The top cover of our drone is wider at its lower edge than the body beneath it. Please design the piece that closes this overhang from below.

Take heights from the top face of the upper deck. The cover's edge is at 24; inside, it is a rounded hexagon about 465 by 721, and your part is bonded into it. The body's belt ends at -2 and measures 426 by 664 outside. Cover and rim lift off together, so the rim must pass the deck and all that stands on it. In each quarter the deck's corners are at (188, 28), (145, 195), (96, 223) and (58, 296) from the centre, the last toward nose and tail.

A status lamp with an 8 mm spigot goes at the tail, at height 16, to be seen from behind and below. Rain and sun; 120 a year.

The surface has to run outward as it rises, from the belt to the cover. Closed with a floor, that is a shallow dish, which vacuum forms easily. I use 1.6 mm ASA, so it bonds and paints like a plastic cover.

The dish starts at deck height, 426 by 672, just 2 mm above the belt. It flares to 463 by 719 at the cover's edge. From there a nearly upright lap runs 6 mm further up inside the cover and gives the glue its area.

The dish's floor is routed out along the deck's outline with 4 mm to spare, so the rim lifts past all that stands on the deck. What remains of the floor is an inward flange that stiffens the thin edge.

At the tail the wall leans, so a lamp set square to it looks aft and 27 degrees down. Its hole is 8.1 mm, drilled in a jig.

The part in FreeCAD (millimetres):

```python
"""Dome rim. The top face of the upper deck is at z = 22, and the tail points to -y."""

import math
import FreeCAD as App
import Part
from FreeCAD import Vector

Y, Z = Vector(0, 1, 0), Vector(0, 0, 1)
LEG_ARMS = (1, 2, 4, 5)
SIDE_HINGE_R, LEG_HINGE_R = 357, 410
SKIN = 1.6
PLAN_HEX = [(1, 0), (0.975, 0.15), (0.89, 0.36), (0.76, 0.57), (0.61, 0.76), (0.47, 0.9), (0.27, 0.98), (0, 1)]
PLAN_FULL = [(1, 0), (0.995, 0.19), (0.97, 0.39), (0.9, 0.59), (0.76, 0.78), (0.56, 0.91), (0.3, 0.98), (0, 1)]
DOME_ROWS = [(46, 234, 362, 0, 0), (58, 233, 361, 0, 0), (72, 229, 357, 0, 0), (86, 219, 346, 0, 0), (99, 200, 322, 0, 0),
             (111, 172, 285, 0, 0), (121, 138, 240, 0, 0), (128, 100, 190, 0, 0)]
RIM_ROWS = [(22, 213, 336, 0, 0), (27, 220, 345, 0, 0), (33, 226, 353, 0, 0), (39, 229.5, 357, 0, 0), (46, 231.4, 359.4, 0, 0)]
RIM_LAP = (52, 231.6, 359.6, 0, 0)  # the overhang can't leave one tool, so it is a bonded ring
CROWN_Z = DOME_ROWS[-1][0]
TAIL_LAMP_Z = 38
TAIL_LAMP_DIP = 27
LAMP_SPIGOT = 8
TIP_HALF, NOSE = 28, (58, 296)
ROOT_L = 60
SIDE_ROOT_R = 126


def sin(degrees):
    return math.sin(math.radians(degrees))


def cos(degrees):
    return math.cos(math.radians(degrees))


def rod(point, way, d, length):
    """A round boss or bore."""
    return Part.makeCylinder(d / 2, length, point, way)


def rounded(points, radius):
    corners = [Vector(x, y, 0) for x, y in points]
    arcs = []
    for k, corner in enumerate(corners):
        back = (corners[k - 1] - corner).normalize()
        ahead = (corners[(k + 1) % len(corners)] - corner).normalize()
        half_angle = back.getAngle(ahead) / 2
        reach = radius / math.tan(half_angle)
        middle = (back + ahead).normalize() * (radius / math.sin(half_angle) - radius)
        arcs.append((corner + back * reach, corner + middle, corner + ahead * reach))
    edges = []
    for k, arc in enumerate(arcs):
        edges.append(Part.LineSegment(arcs[k - 1][2], arc[0]).toShape())
        edges.append(Part.Arc(*arc).toShape())
    return Part.Face(Part.Wire(edges))


def mirrored(half):
    return [*half, *[(-x, y) for x, y in reversed(half)]]


def hinge_r(k):
    return LEG_HINGE_R if k in LEG_ARMS else SIDE_HINGE_R


def root_r(k):
    return hinge_r(k) - SIDE_HINGE_R + SIDE_ROOT_R


def on_arm(k, r, across=0):
    return r * cos(60 * k) - across * sin(60 * k), r * sin(60 * k) + across * cos(60 * k)


def plan(z, half_width, half_length, blend, shift):
    quarter = [(half_width * (a + (c - a) * blend), half_length * (b + (d - b) * blend)) for (a, b), (c, d) in zip(PLAN_HEX, PLAN_FULL)]
    half = quarter[:-1] + [(-x, y) for x, y in quarter[:0:-1]]
    points = [Vector(x, y + shift, z) for x, y in half + [(-x, -y) for x, y in half]]
    curve = Part.BSplineCurve()
    curve.interpolate(Points=points, PeriodicFlag=True, Parameters=[float(k) for k in range(len(points) + 1)])
    return Part.Wire([curve.toShape()])


def inset(rows, wall):
    """The rows of the face that lies one wall further in."""
    inner = []
    for k, (z, half_width, half_length, *rest) in enumerate(rows):
        low, high = rows[max(k - 1, 0)], rows[min(k + 1, len(rows) - 1)]
        leans = [math.atan2(low[i] - high[i], high[0] - low[0]) for i in (1, 2)]
        side, end = (wall / math.cos(lean) for lean in leans)
        inner.append((z, half_width - side, half_length - end, *rest))
    return inner


def hull(rows):
    return Part.makeLoft([plan(*row) for row in rows], True, False, False, 8)


def rim_body(wall):
    rows = inset(RIM_ROWS, wall)
    lap = (RIM_LAP[0], rows[-1][1] + RIM_LAP[1] - RIM_ROWS[-1][1], rows[-1][2] + RIM_LAP[2] - RIM_ROWS[-1][2], 0, 0)
    body = hull(rows).fuse(hull([rows[-1], lap]))
    if wall:
        body = body.cut(Part.makeBox(1000, 1000, 10 + wall, Vector(-500, -500, RIM_ROWS[0][0] - 10)))
    return body


def rim_opening():
    return plate_outline().makeOffset2D(4)


def tail_lamp_seat(body):
    """On the rim's tail, looking aft and down."""
    line = Part.makeLine(Vector(0, -2 * DOME_ROWS[0][2], TAIL_LAMP_Z), Vector(0, 0, TAIL_LAMP_Z))
    spot = min((v.Point for v in line.common(body).Vertexes), key=lambda p: p.y)
    return spot, Vector(0, -cos(TAIL_LAMP_DIP), -sin(TAIL_LAMP_DIP))


def plate_outline():
    half = [on_arm(k, root_r(k) + ROOT_L + 2, side * TIP_HALF) for k in (-1 % 6, 0, 1) for side in (-1, 1)]
    return rounded(mirrored([(NOSE[0], -NOSE[1]), *half, NOSE]), 8)


part = rim_body(0)
spot, way = tail_lamp_seat(part)
part = part.cut(rim_body(SKIN))
part = part.cut(rim_opening().extrude(Z * CROWN_Z))
part = part.cut(rod(spot + way * SKIN, way * -1, LAMP_SPIGOT + 0.1, 4 * SKIN))

result = part
Part.show(result)
```
